Inside a resin-cast 10 kV coil, a conductor runs from each line terminal to the end of the winding. Datum: the centre of the terminal's flat back; "in" is toward the winding.

- The terminal is a brass bush, 20 in diameter, with a 1 mm radius at its edge.
- The winding's flat face lies 19 in. The turn to be joined is 37 along the coil from the datum. Its copper is 2.8 wide along the coil, and glass-covered turns lie beside it.
- Glass mesh, 1 thick, covers the winding up to 30 along from the datum, so the conductor has to come in beyond it.
- It carries 13.3 A continuously and 175 A for 2 s, at up to 155 °C.
- Both ends are joined for good before casting. The resin must flow all round.
- 3,600 are needed a year.

The path is a crank: along the terminal's back, in past the edge of the mesh, then along the winding. Soft copper strip of 4 x 1.5 bends into it easily. Its 6 mm² carry 2.2 A/mm², and 175 A for 2 s warms it by about 13 K.

The head starts 7 before the terminal's centre and crosses its back, so about 16 mm of strip can be brazed to the brass. The strip turns in at 32.5 along, 1.7 clear of the mesh. The foot then runs on to 41.5, centred on the turn at 37. Nearly 7 mm of it is flat and crosses the turn's full width of 2.8: 11 mm² of joint for 6 mm² of conductor. Only that turn is bared. The rest of the foot lies over the turns beside it, so they keep their glass and a slip of mica goes between; brazed to them as well, the foot would short them.

The crank is 19 deep over its outer faces, so both ends lie flat on their seats without being forced. All bends have an inside radius of 1.5, equal to the thickness. A narrow strip also leaves the resin free to flow round it.

The part in build123d (millimetres):

```python
"""Coil lead."""

from math import dist
from build123d import *

HV_LAYERS = 11
HV_BORE = 134
HV_R = 166
HV_SKIN = 3
LAYER_T = (HV_R - HV_BORE - 2 * HV_SKIN) / HV_LAYERS
SECTION_Z = (-193, -67, 67, 193)
SECTION_FLAT = -213
PAD_Y = -240
BOSS_H = 21
INSERT_L = 30
INSERT_PROUD = 1
CONTACT_Y = PAD_Y - BOSS_H - INSERT_PROUD
TERMINAL_Z = 230
LINE_RUNS = [((0, TERMINAL_Z), (0, SECTION_Z[3]), 0), ((0, -TERMINAL_Z), (0, SECTION_Z[0]), 0)]
COIL_LEAD_W, COIL_LEAD_T, COIL_LEAD_HEAD, COIL_LEAD_FOOT, COIL_LEAD_BEND = 4, 1.5, 14, 9, 1.5


def bent_bar(points, radius, width, thickness, cover=0):
    """Flat bar along a centre line of (y, z) points; radius is the inside one, and cover a sleeve's wall."""
    with BuildPart() as bar:
        with BuildLine(Plane.YZ) as path:
            FilletPolyline(*points, radius=radius + thickness / 2)
        start, second = (Vector(0, *point) for point in points[:2])
        with BuildSketch(Plane(start, x_dir=(1, 0, 0), z_dir=second - start)):
            Rectangle(width + 2 * cover, thickness + 2 * cover)
        sweep(path=path.wire())
    return bar.part


def coil_lead_path(run):
    """From an insert's back (origin) along the pad, in to its turn."""
    bush, joint, layers = run
    near, far = COIL_LEAD_T / 2, SECTION_FLAT + layers * LAYER_T - CONTACT_Y - INSERT_L - COIL_LEAD_T / 2
    knee = dist(bush, joint) - COIL_LEAD_FOOT / 2
    return [(near, -COIL_LEAD_HEAD / 2), (near, knee), (far, knee), (far, knee + COIL_LEAD_FOOT)]


run = LINE_RUNS[0]

result = bent_bar(coil_lead_path(run), COIL_LEAD_BEND, COIL_LEAD_W, COIL_LEAD_T)
```
